Design a permanent inlet through which liquid is added to a closed culture vessel. It passes straight through the steel headplate, 44 mm from the centre.

- Headplate: 12 mm thick, with a 6.4 mm hole for the inlet. The culture's surface is 60 mm below its underside.
- Hose: silicone, 4.8 mm bore, pushed 12 mm onto the upper end by hand and secured with a cable tie. It must not slip off at 0.7 bar.
- Nuts of neighbouring fittings rise 22.5 mm above the headplate; the hose's end should stay above them, within reach of fingers.
- The nearest neighbour, a thermowell 21.5 mm from the inlet's axis, is taller: its hexagon, 25.7 mm across the corners, rises to 33 mm.
- The stirrer motor's lower edge is 72 mm above the headplate and 38 mm from the centre, and the hose should turn outward below that height.
- Drops must not run along the headplate's underside.
- No crevice where germs could settle, and no seal to replace.
- Steam at 121 °C. Yearly need: 300.

With no seal allowed, the stub is welded into the headplate, which calls for a weldable steel that tolerates culture and steam: 316L. The weld must run all round on the underside and be ground smooth. Welded from above alone, the fine gap between tube and hole would be a crevice 12 mm deep, open to the culture.

It is a straight tube, 6.35 mm outside and 4.55 mm inside, cut to 69 mm. Of that, 39 mm stands above the plate. The hose covers the top 12 mm and so ends 27 mm up, 4.5 mm above the nuts, and 33 mm remain below the level of the motor's edge for it to turn. It does not clear the thermowell's hexagon, which stands 6 mm higher. The 5.5 mm between hexagon and stub (21.5 - 12.8 - 3.2) take the hose's wall but no finger, so the hose is gripped from the outside and from the centre, where 22 mm are free up to the stirrer's 37 mm housing (44 - 18.5 - 3.2). Another 18 mm hangs below the plate, so drops fall from the tip, still 42 mm above the culture.

The hose is stretched by 6.35 / 4.8, or 32%. Two grooves turned 0.3 mm into the tube leave sharp edges 5.5 and 11 mm from the tip, both under the hose, which bite when it is pulled. The wall there is still 0.6 mm. Because the barbs are cut into the tube itself, there is no second joint. The tip tapers to start the hose, and the whole is electropolished.

The part in build123d (millimetres):

```python
"""Addition stub. Its upper tip lies at z = 0, and the headplate's top at z = -39."""

from types import SimpleNamespace
from build123d import *

M12F = (12, 1)
TUBE = 6.35
TUBE_WALL = 0.9
LARGE = SimpleNamespace(d=TUBE, wall=TUBE_WALL, bore=6.5, thread=M12F, cone=9.5, nut=(14.4, 15.4), grip=(5, 11.5), prefix="")
BARB_PITCH = 5.5
BARB_DEPTH = 0.3
STUB_H = 39


def outline(*points, blend=fillet):
    """A face from corners (u, v) or (u, v, radius)."""
    with BuildSketch() as shape:
        Polygon(*[p[:2] for p in points], align=None)
        for u, v, size in (p for p in points if len(p) == 3 and p[2]):
            blend(shape.vertices().sort_by_distance((u, v, 0))[0], size)
    return shape.sketch


def turned(*points):
    """Revolves corners (diameter, z) or (diameter, z, chamfer) about z."""
    revolve(Plane.XZ * outline(*[(p[0] / 2, *p[1:]) for p in points], blend=chamfer), Axis.Z)


STUB_LENGTH = STUB_H + 30
length = STUB_LENGTH
size = LARGE

d, root, bore = size.d, size.d - 2 * BARB_DEPTH, size.d - 2 * size.wall
barbs = [p for z in (-2 * BARB_PITCH, -BARB_PITCH) for p in ((d, z - 3.5), (root, z - 1.1), (root, z), (d, z))]
with BuildPart() as tube:
    turned((bore, -length), (d, -length), *barbs, (d, -3), (root, 0), (bore, 0))

result = tube.part
```
